Unused module cages on a switch's front need a stopper that fingers can pull out. The cage is 14 mm wide and 8.95 mm high inside and opens flush with the panel, in a window of 15 x 10.4 mm; measured from the panel's face, a connector stands 38.4 mm back, and a sprung latch rises 0.7 mm from the cage's floor near the mouth. The next cage's centre is 16.3 mm away. Two go with each switch, 40,000 a year, and they must stay in during transport without marking the cage.

A soft plug grips without scratching, so I mould it in TPE.

The face, 14.4 x 9.6 x 3 mm, overlaps the cage's rim and gives fingers an edge to pull; 1.9 mm stays free to the next plug. Two arrows 0.2 mm deep mark it.

The body is 13.9 x 8.85 mm at the mouth, tapers by 1 degree a side, and ends 0.2 mm short of the connector. Two ribs on each side stand 0.3 mm beyond the cage's wall and hold by friction. The latch, pushed down by the body, adds to the grip.

A core from the rear hollows the plug. This leaves a 2.2 mm front and walls from about 2.2 mm down to 1.1 mm at the end, which cool evenly and let the body give. The mould parts behind the face.

CAD program (FreeCAD, mm):

```python
"""Dust plug. About the middle of the cage's mouth, pointing along z."""

import math

import FreeCAD as App
import Part
from FreeCAD import Vector

CAGE_W = 14
CAGE_H = 8.95
SOCKET_Y = 38.4
PLUG_W, PLUG_H, PLUG_FACE, PLUG_L, PLUG_WALL = 14.4, 9.6, 3, SOCKET_Y - 0.2, 2.2
DRAFT = 0.6


def rounded_rect(w, h, r, z):
    x, y = w / 2 - r, h / 2 - r
    corners = [(x, y, 0), (-x, y, 90), (-x, -y, 180), (x, -y, 270)]
    arcs = [
        Part.makeCircle(r, Vector(cx, cy, z), Vector(0, 0, 1), a, a + 90)
        for cx, cy, a in corners
    ]
    edges = []
    for arc, following in zip(arcs, arcs[1:] + arcs[:1]):
        start = arc.valueAt(arc.LastParameter)
        end = following.valueAt(following.FirstParameter)
        edges += [arc, Part.makeLine(start, end)]
    return Part.Wire(edges)


def tapered_block(w, h, r, z, length, taper):
    """Rounded block that narrows by taper degrees a side on its way up."""
    inset = length * math.tan(math.radians(taper))
    bottom = rounded_rect(w, h, r, z)
    top = rounded_rect(w - 2 * inset, h - 2 * inset, r - inset, z + length)
    return Part.makeLoft([bottom, top], True, True)


plug = Part.Face(rounded_rect(PLUG_W, PLUG_H, 0.4, 0)).extrude(Vector(0, 0, -PLUG_FACE))

body = tapered_block(CAGE_W - 0.1, CAGE_H - 0.1, 1, 0, PLUG_L, 1)

# ribs that grip the cage's sides
rib_top = 0.8 - 6 * math.tan(math.radians(1))
ribs = [
    Part.makeCone(0.8, rib_top, 6, Vector(-(CAGE_W - 1) / 2, y, 0)) for y in (-2, 2)
]
ribs += [rib.rotated(Vector(0, 0, 0), Vector(0, 0, 1), 180) for rib in ribs]

pocket = tapered_block(
    CAGE_W - 2 * PLUG_WALL,
    CAGE_H - 2 * PLUG_WALL,
    0.5,
    PLUG_WALL - PLUG_FACE,
    PLUG_L + PLUG_FACE,
    -DRAFT,
)

# arrows
arrow_h = math.sqrt(1.8**2 - (2.4 / 2) ** 2)
arrow_points = [
    Vector(-2.4 / 2, 3 - arrow_h / 3, -PLUG_FACE),
    Vector(2.4 / 2, 3 - arrow_h / 3, -PLUG_FACE),
    Vector(0, 3 + 2 * arrow_h / 3, -PLUG_FACE),
]
arrow = Part.Face(Part.makePolygon(arrow_points + arrow_points[:1])).extrude(
    Vector(0, 0, 0.2)
)

result = plug.multiFuse([body] + ribs).cut(pocket).cut(arrow)
result = result.cut(arrow.mirror(Vector(0, 0, 0), Vector(0, 1, 0))).removeSplitter()
Part.show(result)
```
